Under a camera aircraft, a fixed platform carries the camera gimbal through rubber ball dampers.

From the platform's centre, x across and y fore and aft:
- Four round posts, 10 mm across with M4 threads, end on its top at x = ±135, y = ±70.
- Ten dampers button into 11 mm holes at x = 0, ±70 and ±97, y = ±70. The gimbal's plate floats 11 mm above.
- The gimbal's release collar hangs down through the middle. It is 54 mm across and needs about 10 mm of free room when the dampers move. Below the platform it has a lug that reaches 32 to the left and must pass through at assembly.
- The hanging load is 9 kg, and 3 g in a hard landing.
- Every gram counts against a take-off limit.
- Outdoor use, 20 a year.

The load comes in along two lines of dampers, and the posts stand on the same lines. So the plate needs two strong strips and little between them.

At 3 g each strip carries 132 N over 270 mm, which bends it by 4.5 N m in the middle. With a strip 38 wide and 2.28 thick, less the 11 mm damper hole, that is 4,500 / 23.4 mm³ = 190 MPa. 7075-T6 yields near 500; a soft sheet alloy would not do.

Flat sheet with holes is a laser job with no tooling. Three windows, 84 x 104 with 10 mm corners, take out the middle and leave 10 mm ties that keep the strips parallel. The centre window passes the collar's lug with 10 mm to spare, and leaves 15 mm beside the collar itself. The outline is 292 x 180, which leaves 11 mm from post centre to edge.

The model, in build123d:

```python
"""Deck."""

from build123d import *

CUT = Mode.SUBTRACT
CLEAR = {2.5: 2.9, 3: 3.4, 4: 4.5, 5: 5.5}
STIFF_PLATE = 2.28
LEG_Y = 70
DECK_POST_X = 135
DECK_W, DECK_L, DECK_BEAM, DECK_TIE = 292, 180, 38, 10
DAMPER_NECK = 11
DAMPERS = [(x, y) for x in (-97, -70, 0, 70, 97) for y in (-70, 70)]


def four(x, y):
    return [(-x, -y), (x, -y), (x, y), (-x, y)]


with BuildPart() as part:
    with BuildSketch():
        RectangleRounded(DECK_W, DECK_L, 6)
        with Locations(*four(DECK_POST_X, LEG_Y)):
            Circle(CLEAR[4] / 2, mode=CUT)
        with Locations(*DAMPERS):
            Circle(DAMPER_NECK / 2, mode=CUT)
        with GridLocations((DECK_W - DECK_TIE) / 3, 1, 3, 1):
            RectangleRounded((DECK_W - 4 * DECK_TIE) / 3, DECK_L - 2 * DECK_BEAM, 10, mode=CUT)
    extrude(amount=STIFF_PLATE)

result = part.part
```
